Near the tip of a robot arm, one cheek of the wrist fork has an open pocket full of cables, and this cover closes it against dust and coolant spray. Measured from the wrist's tilt axis, the pocket has a round end 84 mm across and runs on as a 66 mm wide bar to 176 mm. The cheek around it is 116 mm across at the round end, narrows along the bar from 96 mm to 92, and ends at 190 mm. A rubber gasket, 1 mm thick and squeezed to 0.8, lies between. A 5 mm setting pin must pass through the rim, 51 mm below the axis with the forearm level. The arm has to swing this weight, and 400 covers are made a year.

Nothing loads the cover but its own gasket, so a flat sheet will do, with liquid gasket to seal the joint, and a laser cuts outline and holes in one go without tooling. In 3 mm aluminium it weighs about 0.18 kg. Steel of the same thickness would put 0.54 kg at the far end of the arm.

The outline follows the cheek and stays at least 1 mm inside its edge, which hides small errors of the casting. That leaves a 15 mm sealing land round the pocket's round end.

Five M4 screws hold it: one at the round end and four along the bar. The longest stretch between two is 146 mm. The squeeze is weakest there, so that is where the spray test has to look. The sheet alone can't hold it: pressing rubber of 60 Shore A from 1 mm to 0.8 takes at least 0.7 MPa, or 10 N on each millimetre of the land, and under that even half the cover's width, clamped at both screws, would bow by 1.3 mm, with only 0.2 mm of squeeze to lose. A dry gasket would lie loose midway and let spray in, so both its faces are coated all round with liquid gasket when the cover is fitted, which seals without the squeeze. What oozes into the setting pin's hole is wiped out before it cures, and each time the cover has been off, the joint is cleaned and coated afresh. A 5.5 mm hole lets the setting pin through, outside the pocket, so it opens no way to the cables.

CAD program (FreeCAD, mm):

```python
"""Cheek cover."""

import math
import FreeCAD as App
import Part
from FreeCAD import Vector

CLEARANCE = {3: 3.4, 4: 4.5, 5: 5.5, 6: 6.6, 8: 9, 10: 11, 12: 13.5}


def polar(radius, angle):
    return radius * math.cos(math.radians(angle)), radius * math.sin(math.radians(angle))


WRIST_R = 58
CHEEK_LENGTH = 190
CHEEK_WAIST = 48
CHEEK_TAIL = 46
CHEEK_COVER = 3
J5_ZERO = polar(51, 270)
J5_ZERO_D = 5
COVER_SPOTS = ((-50.5, 0), (90, -40), (90, 40), (182, -39), (182, 39))
COVER_BOLT_D = 4


def discs(d, a, b, spots=((0, 0),)):
    """Cylinders from level a to level b."""
    return [Part.makeCylinder(d / 2, b - a, Vector(x, y, a)) for x, y in spots]


def keyhole(radius, waist, tail, length, thickness, corner=5, blend=14):
    """A round end with a bar that runs off along x: the outline of the cheeks and of their covers."""
    meet = math.sqrt(radius ** 2 - waist ** 2)
    arc = Part.Arc(Vector(meet, waist, 0), Vector(-radius, 0, 0), Vector(meet, -waist, 0)).toShape()
    bar = Part.makePolygon([
        Vector(meet, -waist, 0),
        Vector(length, -tail, 0),
        Vector(length, tail, 0),
        Vector(meet, waist, 0),
    ])
    solid = Part.Face(Part.Wire([arc] + bar.Edges)).extrude(Vector(0, 0, thickness))

    def upright(shape):
        return [e for e in shape.Edges if abs(e.CenterOfMass.z - thickness / 2) < 0.01]

    solid = solid.makeFillet(corner, [e for e in upright(solid) if e.CenterOfMass.x > length - 0.01])
    return solid.makeFillet(blend, [e for e in upright(solid) if abs(e.CenterOfMass.x - meet) < 0.01])


cover = keyhole(WRIST_R - 1, CHEEK_WAIST - 1, CHEEK_TAIL - 1, CHEEK_LENGTH - 2, CHEEK_COVER)
holes = discs(CLEARANCE[COVER_BOLT_D], -1, CHEEK_COVER + 1, COVER_SPOTS)
holes += discs(J5_ZERO_D + 0.5, -1, CHEEK_COVER + 1, (J5_ZERO,))

result = cover.cut(holes)
Part.show(result)
```
